A touch screen of about 1 kg stands on the flat roof of a robot's cabinet, tilted 51 degrees from level toward the user, and this visible part joins the two. From the roof's surface at the cabinet's middle, with the front negative, four 4.2 mm tapping screws come up at (±52, -163) and (±30, -75); the screen's back takes four M4 screws at ±37.5 mm, two at y = -158.5 and 32 mm up and two at y = -130 and 67 mm up, whose nuts sit on a 92 x 60 mm steel plate inside the part. A lead runs from the roof at (0, -112) through a 16 mm hole in the screen's back at y = -140, 55 mm up, and a user may press the screen with 100 N about 100 mm above the roof; 200 are needed a year.

The part needs a smooth outside, a hollow for lead and nut plate, and screw bosses within, so it is moulded in ABS with 2.5 mm walls. It is open below, and its section shrinks upward from a foot of 208 x 125 mm, so the core draws straight out downward.

The top is cut off at 51 degrees and lies flat on the screen's back. The back is flat only down to y = -175; beyond that its edge is rounded. The neck's front meets it half a millimetre short of there. A front 4 mm further forward would run 7 mm past the flat, and a gap would open to 3 mm. The steel plate behind this wall spreads the pull of the four M4 screws.

Four bosses of 8.6 mm diameter with cored holes take the roof's screws. A press of 100 N has 78 N pointing rearward. At 100 mm height and 88 mm between the screw rows, that pulls the two front screws with at most 78 x 100/88 = 89 N.

The holes in the slanted wall do not lie along the mould's draw, so they are drilled afterwards. Then the neck is painted.

CAD program (CadQuery, mm):

```python
"""Screen neck."""

import math
import cadquery as cq

CLEAR = {3: 3.4, 4: 4.5, 5: 5.5, 6: 6.6, 8: 9}  # ISO 273 clearance holes
PILOT, BOSS = {2.9: 2.3, 4.2: 3.3}, {2.9: 6, 4.2: 8.6}  # cored holes and bosses for tapping screws
MOULD_WALL = 2.5
CAB_X = 24
CAB_Z1 = 1180
SCREEN_WAY_D = 16
SCREEN_AT, SCREEN_TILT = (CAB_X, -155, 1280), 51
SCREEN_DEEP = 40
NECK_BOLTS, NECK_WAY = [(x, y) for x in (-37.5, 37.5) for y in (-55, -10)], (0, -25)
NECK_BOSSES = [(-52, -163), (52, -163), (-30, -75), (30, -75)]
# Height above the roof, half width, front, rear, corner radius; the front meets the screen's back where that is still flat
NECK_ROWS = [(0, 104, -177, -52, 44), (9, 92, -175, -62, 40), (22, 82, -173, -73, 34), (42, 75, -171, -85, 29), (70, 70, -169, -98, 25), (105, 66, -167, -112, 22)]


def tan(degrees):
    return math.tan(math.radians(degrees))


def sleeve(d, core, length):
    """A moulded boss with half a degree of draft, from its free end up, with the core pin's hole through it."""
    r, r_core = d / 2, core / 2 + 0.05
    return (
        cq.Workplane("XZ")
        .polyline([(r_core, 0), (r, 0), (r + length * tan(0.6), length), (r_core - length * tan(0.55), length)])
        .close()
        .revolve(360, (0, 0, 0), (0, 1, 0))
    )


def panel(x0, x1, y0, y1, r, z):
    """The outline of a rectangle with one corner radius, at height z."""
    corners = [(x0, y0, z), (x1, y0, z), (x1, y1, z), (x0, y1, z)]
    wire = cq.Wire.makePolygon(corners, close=True)
    return wire.fillet2D(r, wire.Vertices())


SCREEN_PLACE = cq.Location(SCREEN_AT, (1, 0, 0), SCREEN_TILT)


def neck_seat(wall=0):
    """The back of the screen, seen from the roof over the cabinet's middle."""
    return cq.Plane(cq.Location((-CAB_X, 0, -CAB_Z1)) * SCREEN_PLACE * cq.Location((0, 0, -SCREEN_DEEP - wall)))


def neck_body(wall=0):
    sections = []
    for k, (z, half, front, rear, r) in enumerate(NECK_ROWS):
        a, b = NECK_ROWS[max(k - 1, 0)], NECK_ROWS[min(k + 1, len(NECK_ROWS) - 1)]
        across, behind = (wall * math.hypot(1, (b[i] - a[i]) / (b[0] - a[0])) for i in (1, 3))
        sections.append(panel(across - half, half - across, front + 1.1 * wall, rear - behind, r - wall, z))
    above = cq.Workplane(neck_seat(wall)).rect(400, 400).extrude(200)
    return cq.Workplane(obj=cq.Solid.makeLoft(sections)).cut(above)


def neck_room():
    room = neck_body(MOULD_WALL)
    boss = sleeve(BOSS[4.2], PILOT[4.2], SCREEN_DEEP)
    for x, y in NECK_BOSSES:
        room = room.cut(boss.translate((x, y, 0)))
    return room


neck = (
    neck_body()
    .cut(neck_room())
    .copyWorkplane(cq.Workplane(neck_seat()))
    .pushPoints(NECK_BOLTS)
    .hole(CLEAR[4], MOULD_WALL + 0.1)
    .pushPoints([NECK_WAY])
    .hole(SCREEN_WAY_D, MOULD_WALL + 0.1)
)

result = neck
```
